- One of two feelers beside the jaws of a hairy toy spider. It doesn't move; children pull and bend it.
- Datum: its axis where it leaves the body, x outward and level, z up.
- The lower shell has a slot for it, 4.46 wide at its floor (z -2.23), with sides that open 4° each upward. Behind x -5.4 the slot widens to a pocket 7.0 wide, back to x -7.0. A relief 3.6 wide runs on to x -7.5.
- The upper shell's rim, 0.8 thick, closes the slot at z +2.2, between about x -2 and -3. The pocket stays open above.
- A leg swings beside it: stay within 8 mm of the upright plane through the axis.
- Should reach 45 to 60 mm forward and look about 9 mm thick and as furry as the legs, whose hair is 2 mm long.
- Must fit left and right, have no hard point and stand a 90 N pull.
- 200,000 a year.

The feeler has to be soft, yet stay in its slot under a 90 N pull. Semi-rigid PVC suits that, and moulds in one piece. A 4.4 mm square neck fills the slot and can't turn. Behind it a flange 6.8 wide and 1.4 thick sits in the pocket, and the upper shell's rim closes the slot over the neck, without glue or screw. The pull shears the flange's two ears at 90 / (2 x 1.4 x 4.4) = 7 MPa; whether such soft ears fold out is to be tested.

The rim alone can't hold the feeler against a push down on its tip. It ends only about 0.4 mm behind the front edge of the slot's floor, so 5 N at the tip would press the neck against it with 5 x 54 / 0.4 = 675 N, or 675 / (0.8 x 4.4) = 192 MPa, and this PVC yields at about 20. The neck would tip and the flange lift in its open pocket. So the upper shell's designer is asked for a rib 1.4 thick and 6 wide that reaches down to z +2.3 over the flange, from x -5.5 to -6.9. Its middle is 3.5 mm behind the floor's edge, so it takes 5 x 54 / 3.5 = 77 N, and presses the flange with 77 / (1.4 x 6) = 9 MPa. The rib hangs about 14 mm from the shell, and with its foot free a plain one of ABS could buckle at about 40 N. It therefore needs a web on its back, 1.4 thick and 3 long, from z +2.3 up to the shell. The flange's flat top lies 0.1 below the rib. The shell doesn't have this rib yet. Without it the feeler doesn't stand a push down on its tip, so the shell must get it before the feeler is made.

The limb rises, bends over and dips to a ball tip 51 mm out. All its bends lie in one upright plane. That plane is the mould's parting, and since the piece is symmetrical about it, one shape serves both sides.

The core is 3.4 to 5.2 mm thick. Flock of 2 mm, shot onto adhesive, brings it to 7.4 to 9.2 mm.

The part in FreeCAD (millimetres):

```python
"""Palp, the feeler. Here y is up, the brief's z, and z runs sideways."""

import math
import FreeCAD as App
import Part
from FreeCAD import Vector

LIMB_PILE = 2
PALP_NECK = 4.4
PALP_NECK_L = 5.5
PALP_FLANGE = 1.4
PALP_EAR = 3.4
PALP_LINE, PALP_BENDS, PALP_RADII = [(6, 0), (22, 21), (51, 9)], (7, 9), (4.1, 4.6, 4.4, 3.7)


def block(x0, x1, y0, y1, z0, z1):
    return Part.makeBox(abs(x1 - x0), abs(y1 - y0), abs(z1 - z0), Vector(min(x0, x1), min(y0, y1), min(z0, z1)))


def bends_of(line, bends):
    """For each corner of a centre line: where its bend starts and ends, the way in, its axis and its angle."""
    points, out = [Vector(0, 0, 0), *(Vector(x, y, 0) for x, y in line)], []
    for a, b, c, radius in zip(points, points[1:], points[2:], bends):
        u, v = (b - a).normalize(), (c - b).normalize()
        angle, normal = u.getAngle(v), u.cross(v).normalize()
        reach = radius * math.tan(angle / 2)
        begin = b - u * reach
        out.append((begin, b + v * reach, u, (begin + normal.cross(u) * radius, normal), math.degrees(angle)))
    return out


def across(shape, at, way):
    x_dir = Vector(0, 0, -1)
    turn = App.Rotation(x_dir, way.cross(x_dir), way, "ZXY")
    return shape.transformed(App.Placement(at, turn).toMatrix())


def limb(line, bends, radii, inset=0.0):
    """A tapering round limb along a bent line in the xy plane, with a ball tip."""
    radii = [r - inset for r in radii]
    start, tip, solids = Vector(0, 0, 0), Vector(line[-1][0], line[-1][1], 0), []
    for (begin, end, way, (centre, normal), angle), r0, r1 in zip(bends_of(line, bends), radii, radii[1:]):
        solids.append(across(Part.makeCone(r0, r1, (begin - start).Length), start, way))
        disc = across(Part.Face(Part.Wire(Part.makeCircle(r1))), begin, way)
        solids.append(disc.revolve(centre, normal, angle))
        start = end
    way = tip - start
    solids.append(across(Part.makeCone(radii[-2], radii[-1], way.Length), start, way))
    solids.append(across(Part.makeSphere(radii[-1], Vector(0, 0, 0), Vector(0, 0, 1), 0, 90, 360), tip, way))
    return solids[0].multiFuse(solids[1:]).removeSplitter()


half = PALP_NECK / 2
palp = limb(PALP_LINE, PALP_BENDS, PALP_RADII, LIMB_PILE)
# a square neck keeps it from turning
neck = block(-PALP_NECK_L, 0, -half, half, -half, half)
flange = block(-PALP_NECK_L - PALP_FLANGE, -PALP_NECK_L, -half, half, -PALP_EAR, PALP_EAR)  # the upper shell still needs a rib to hold this flange down

result = palp.multiFuse([neck, flange]).removeSplitter()
Part.show(result)
```
